This is the lower leg of a walking robot, from knee servo to floor. Datum: knee axis, x outward, y down, z = 0 on the upper face of the servo's ears.

The servo travels with the part and sits behind it, its top passing through. Case: 19.7 mm in x, 40.7 mm in y, centred at (0, 10). Ear holes for M3: x ±5, y −14.25 and 34.25. Each ear has a rib, 1.8 mm wide and 2 mm high, on its centreline.

The upper link turns in front, from z 10 outward, with a round end of 14.5 mm radius about the knee. The knee swings from −60° to 90°.

The foot touches the floor at about (11, 113), and bears up to 11 N on smooth indoor floors. Students will break some: plan for thirty a year.

The upper link leaves 10 mm in front of the ears, so the leg is a flat blade of 4 mm with ribs 4 mm high. They end at z 8, 2 mm short of the link. It is PLA, printed flat with the ribs up, so that the layers run from knee to foot.

The blade is broad round the servo and tapers to a rounded foot. Three ribs, 3.6 mm wide, stiffen it against bending sideways, and three windows and a slot save plastic.

The servo's window is open towards the body. The blade's edge lies at x −10.5 and the window's at −10.15, so a closed window would leave a sliver of 0.35 mm.

Four M3 screws hold the ears. Their heads are sunk and keep 2.6 mm of plastic under them. A relief takes each ear's rib, so that the ears lie flat.

The model, in CadQuery:

```python
"""Tibia."""

import cadquery as cq

SERVO_L = 40.7
SERVO_MID = -10
EAR_L = 54
EAR_PITCH = (48.5, 10)
EAR_HOLES = [(SERVO_MID + i * EAR_PITCH[0] / 2, j * EAR_PITCH[1] / 2) for i in (1, -1) for j in (1, -1)]
EAR_RIB_W, EAR_RIB_H = 1.8, 2  # a stiffening rib on each ear
WINDOW_L, WINDOW_W = 41.2, 20.3
M3_CLEAR = 3.4
M3_HEAD_CLEAR = 6.2
PLAY = 0.2
LEAD_IN = 0.5
EAR_GRIP = 2.6  # the plastic left under the sunk heads of the ear screws
TIBIA_T, TIBIA_RIB_H, TIBIA_EDGE_R = 4, 4, 1
TIBIA_BACK = [(-10.5, -23.5), (21, -23.5), (33.5, 0), (30, 73), (18, 109), (10, 115), (4.5, 96)]
TIBIA_HOLLOW = [(7, 80), (5.5, 63), (-1, 49), (-10.5, 41.5)]
TIBIA_SLOT = (16.5, -15)
TIBIA_WINDOWS = [([(22.5, 7), (30, 12.5), (25.3, 39)], 0.8), ([(0, 41), (11, 41.5), (7.5, 55)], 1.4), ([(25, 64), (22.5, 81), (17, 95), (18.5, 81)], 0.2)]
TIBIA_RIBS = [(17, -10, 23), (20, 37, 59), (11, 80, 86)]
TIBIA_RIB_W = 3.6


def both_sides(points):
    """A closed outline from its half at +x."""
    return [*points, *((-x, y) for x, y in reversed(points))]


KNEE_SERVO = cq.Location((0, 0, 0), (0, 0, 1), -90)


def span(x0, x1, y0, y1, z0, z1):
    """A box between six faces."""
    return cq.Workplane(origin=(x0, y0, z0)).box(x1 - x0, y1 - y0, z1 - z0, centered=False)


def ear_ribs(grow=0):
    """The ribs on a servo's ears; grown, the relief for them"""
    return (
        cq.Workplane("XZ", origin=(SERVO_MID, 0, 0))
        .polyline(both_sides([(EAR_L / 2 + grow, 0), (EAR_L / 2 + grow, 0.5 + grow), (SERVO_L / 2, EAR_RIB_H + grow)]))
        .close()
        .extrude(EAR_RIB_W / 2 + grow, both=True)
    )


def servo_seat(thickness):
    """The window, the four counterbored screw holes and the relief for the ribs of a standard servo."""
    middle = (SERVO_MID, 0, 0)
    window = cq.Workplane(origin=middle).box(WINDOW_L, WINDOW_W, thickness, centered=(True, True, False))
    lead_in = cq.Workplane(origin=middle).rect(WINDOW_L + 2 * LEAD_IN, WINDOW_W + 2 * LEAD_IN).extrude(LEAD_IN, taper=45)
    holes = cq.Workplane().pushPoints(EAR_HOLES).circle(M3_CLEAR / 2).extrude(thickness)
    heads = (
        cq.Workplane(origin=(0, 0, EAR_GRIP))
        .pushPoints(EAR_HOLES)
        .circle(M3_HEAD_CLEAR / 2)
        .extrude(thickness - EAR_GRIP)
    )
    return window.union(lead_in).union(holes).union(heads).union(ear_ribs(2 * PLAY))


seat = servo_seat(TIBIA_T)
tibia = (
    cq.Workplane()
    .polyline([TIBIA_HOLLOW[-1], *TIBIA_BACK])
    .spline(TIBIA_HOLLOW, includeCurrent=True)
    .close()
    .extrude(TIBIA_T)
    .edges("|Z")
    .filter(lambda e: e.Center().y < 1 or e.Center().x > 9)
    .fillet(3)
    .faces(">Z")
    .edges()
    .fillet(TIBIA_EDGE_R)
)
for corners, radius in TIBIA_WINDOWS:
    window = cq.Workplane().polyline(corners).close().extrude(TIBIA_T).edges("|Z").fillet(radius)
    tibia = tibia.cut(window)
tibia = tibia.cut(cq.Workplane().center(*TIBIA_SLOT).slot2D(7.5, 3.6).extrude(TIBIA_T))
# The servo's window is open toward the body.
tibia = tibia.cut(cq.Workplane().center(-WINDOW_W / 2, -SERVO_MID).rect(WINDOW_W, WINDOW_L).extrude(TIBIA_T))
tibia = tibia.cut(cq.Workplane(obj=seat.val().moved(KNEE_SERVO)))
for x, y0, y1 in TIBIA_RIBS:
    tibia = tibia.union(span(x - TIBIA_RIB_W / 2, x + TIBIA_RIB_W / 2, y0, y1, TIBIA_T, TIBIA_T + TIBIA_RIB_H))
tibia = tibia.faces(">Z").edges().fillet(TIBIA_EDGE_R)

result = tibia
```
